Design a spring that carries current between a wind turbine's turning head and a fixed slip ring. Sizes run from the ring's centre.

- The ring is 34 mm across and 10 mm wide.
- Four sintered contact tips, each 6 x 4 x 1.5 mm, touch it: two on each of two opposite sides, 2.45 mm above and below its middle plane. The spring carries them.
- Each tip should press with about 4 N when new and still with 2 N after 1 mm of wear. One tip that lifts must not lift another.
- Holder: a flat face 26 mm to one side of the axis, with a brass terminal for an M5 bolt at its middle. Ribs leave a channel 9.2 mm wide.
- The spring is pushed onto the ring from that side.
- 32 A lasting and about 154 A briefly, with the head swinging at up to 3 rad/s.
- 6,000 are needed each year.

Pressing from both sides balances the forces on the ring, so the wiper is a fork bent from one strip, 9 x 0.7 mm. It must be springy and conduct well, which points to phosphor bronze. The strip is cut by laser, bent and silver plated, which keeps the resistance of the bolted joint low.

A 0.8 mm slit splits each leg into two fingers, each 4.1 mm wide, so each tip follows the ring by itself. Together the four fingers have 11.5 mm², and 32 A gives 2.8 A/mm².

On the ring the legs stand parallel, 37 mm apart inside, which is the ring plus two tips. They are formed with 5° of inward set. I estimate that this gives 3.8 N a finger, still to be tested. The bend then sees 7.6 N x 25.6 mm / 0.735 mm³ = 265 MPa, which spring-hard strip bears.

The legs' ends flare out by 25°, so that the fork slides onto the ring without catching. The back has a 5.2 mm hole for the bolt.

The part in OpenSCAD (millimetres):

```openscad
// Wiper. A fork of strip whose two slit legs press their tips on the ring; its origin is the ring's middle.

$fn = 96;
eps = 0.01;

RING_D = 34;
WIPER_T = 0.7;
WIPER_W = 9;
WIPER_BEND = 2;
WIPER_PAST = 4;
WIPER_LEAD = 6;
WIPER_FLARE = 25;
WIPER_SLIT_W = 0.8;  // two fingers to a leg
WIPER_SLIT_X = 19;
CONTACT_T = 1.5;
WIPER_SIDE = RING_D / 2 + CONTACT_T + WIPER_T / 2;
HOLDER_X = 26;
TERMINAL_HOLE = 5.2;

side = WIPER_SIDE;
back = HOLDER_X - WIPER_T / 2;
bend = WIPER_BEND + WIPER_T / 2;  // radius of the strip's middle line

// The corners, and back along their mirror image in the x axis.
function mirrored(corners) = concat(
    corners,
    [for (i = [len(corners) - 1 : -1 : 0]) [corners[i].x, -corners[i].y]]
);

function polar(radius, angle) = radius * [cos(angle), sin(angle)];

function arc(centre, radius, from, to, steps = 24) =
    [for (i = [0 : steps]) centre + polar(radius, from + (to - from) * i / steps)];

// One leg's line from its tip to the back, moved outwards by d.
function leg(d) = concat(
    [[-WIPER_PAST, side] + polar(WIPER_LEAD, 180 - WIPER_FLARE) + polar(d, 90 - WIPER_FLARE)],
    arc([-WIPER_PAST + bend * tan(WIPER_FLARE / 2), side + bend], bend - d, 270 - WIPER_FLARE, 270),
    arc([back - bend, side - bend], bend + d, 90, 0)
);

module strip() {
    outer = mirrored(leg(WIPER_T / 2));
    inner = mirrored(leg(-WIPER_T / 2));
    polygon(concat(outer, [for (p = inner) [p.x, -p.y]]));
}

module slit() {
    rotate([90, 0, 0])
        linear_extrude(2 * RING_D, center = true)
            hull()
                for (s = [-1, 1])
                    translate([s * (WIPER_SLIT_X - WIPER_SLIT_W / 2), 0])
                        circle(d = WIPER_SLIT_W);
}

difference() {
    linear_extrude(WIPER_W, center = true)
        strip();
    rotate([90, 0, 90])
        cylinder(d = TERMINAL_HOLE, h = HOLDER_X + eps);
    slit();
}
```
